In a servo motor's holding brake, one moving part is pressed on the friction disc by springs and pulled off by a magnet. That part is to be designed.

Interfaces, about the shaft axis:

- Magnet poles: 34 to 50 and 77 to 93.5 across, bridged with a flux of about 1.2 mWb.
- Friction ring: 58 to 77 across, 4.0 thick.
- Three fixed collars, 7 across and 8.6 long, on an 85 circle at 60°, 180° and 300°. They set the distance from the magnet to the far face of the friction ring; 0.2 of travel must remain.
- Twelve springs, 5 across, on the same circle from 15°, 517 N in all.
- Three M4 screw heads, 7 across, at 90°, 210° and 330° on that circle, next to the magnet.
- A turning shaft ring, 30 across, reaches 0.2 into this part from the front.
- Brake torque on this part: 6 N m.

Number a year: 5,000. Place: dry, with lining dust.

Thickness comes first, because the travel depends on it: 8.6 − 4.0 − 0.2 = 4.4 mm. That also suits the magnet. At the inner pole's edge the flux crosses π × 50 × 4.4 = 691 mm², which makes 1.7 T, about as much as mild steel carries well.

I blank the disc from S235 and grind both faces, to hold 4.4 mm within 0.005 mm; blanking alone would leave it neither flat nor exact enough for a gap of 0.2 mm. Nickel protects it and adds about 0.01 mm to the thickness, which the grinding allows for.

Outside and bore match the poles, 93.5 and 34 mm, and the bore clears the shaft ring. Three open notches, 7.2 mm wide, slide on the collars and pass the torque to them: 6 N m at 42.5 mm is 141 N, or 47 N each. Three more, 8 mm wide, clear the screw heads and let them in from the front. The springs press on solid metal between the notches.

The part in CadQuery (millimetres):

```python
"""Armature."""

import cadquery as cq

HOUSING_REAR = 115.5
SPIGOT_L = 6.5
BRAKE_D = 93.5
BRAKE_PCD = 85
BRAKE_SEAT = HOUSING_REAR - SPIGOT_L
BRAKE_BODY_L = 16.5
BRAKE_BORE_D = 34
BRAKE_GAP = 0.2
ARMATURE_T = 4.4
LINING = (58, 77, 4)  # the three collars keep it within 1 of the axis
BRAKE_FACE = BRAKE_SEAT - BRAKE_BODY_L
ARMATURE_Z = BRAKE_FACE - BRAKE_GAP - ARMATURE_T
DISC_Z = ARMATURE_Z - LINING[2]
BRAKE_MOUNT_ANGLE = 90
SPACER_ANGLE = 60
SPACER = (3.3, 7, BRAKE_FACE - DISC_Z)
ACCESS_NOTCHES = [(BRAKE_MOUNT_ANGLE + 120 * k, 8) for k in range(3)]
GUIDE_NOTCHES = [(SPACER_ANGLE + 120 * k, SPACER[1] + 0.2) for k in range(3)]


def notched_disc(bore_d, notches, thickness):
    disc = cq.Workplane("XY").circle(BRAKE_D / 2).circle(bore_d / 2).extrude(thickness)
    for angle, width in notches:
        notch = (
            cq.Workplane("XY")
            .polarArray(BRAKE_PCD / 2 + 3, angle, 360, 1)
            .slot2D(6 + width, width)
            .extrude(thickness)
        )
        disc = disc.cut(notch)
    return disc


result = notched_disc(BRAKE_BORE_D, ACCESS_NOTCHES + GUIDE_NOTCHES, ARMATURE_T)
```
